In a gravity drip oiler, gas that leaks in below the oil must escape to the air space above it. This part carries it up through the reservoir. Heights are from the reservoir floor.

- Foot: a drilled hole 3.3 mm across and 4 mm deep in the floor, 7.59 mm from the central stem's axis. Gas arrives at its bottom.
- The stem's head, 12 mm across, stands between 42 and 50 mm and may steady the part.
- With the cup full, the oil stands at 50.7 mm.
- The underside of the cover above this spot is at 54.4 mm and must not be touched.
- Oil may not get in at the foot. The part stands in engine oil.
- 1,500 a year.

The upper end has to stand between the oil at 50.7 mm and the cover at 54.4 mm. I put it at 53 mm, which leaves 2.3 mm above the oil and 1.4 mm of free space for the gas to leave. With 4 mm in the floor, the length is 57 mm.

Stock brass tube of 3.175 mm fits the 3.3 mm hole with a thin, even gap for solder, which keeps the oil out. At 7.59 mm from the axis the tube just touches the stem's 12 mm head, so a second solder joint there steadies its top.

The wall is 0.5 mm, which leaves a bore of about 2.2 mm. The tube is sawn square and tumbled to take off the burrs, and needs no other work.

CAD program (FreeCAD, mm):

```python
"""Vent tube (origin at its lower end, 4 mm below the reservoir floor; +z is up)."""

import FreeCAD as App
import Part
from FreeCAD import Vector

GLASS_H = 47.6
GASKET_T = 1.5
SQUEEZE = 0.2
GASKET_FITTED = GASKET_T * (1 - SQUEEZE)  # the reservoir's glass stands between two gaskets, each squeezed by a fifth
VENT_D = 3.175
VENT_WALL = 0.5
VENT_SEAT_L = 4
VENT_ABOVE = 3
STEM_L = GLASS_H + 2 * GASKET_FITTED
VENT_L = VENT_SEAT_L + STEM_L + VENT_ABOVE
d = VENT_D
bore = VENT_D - 2 * VENT_WALL
height = VENT_L

result = Part.makeCylinder(d / 2, height).cut(Part.makeCylinder(bore / 2, height))
Part.show(result)
```
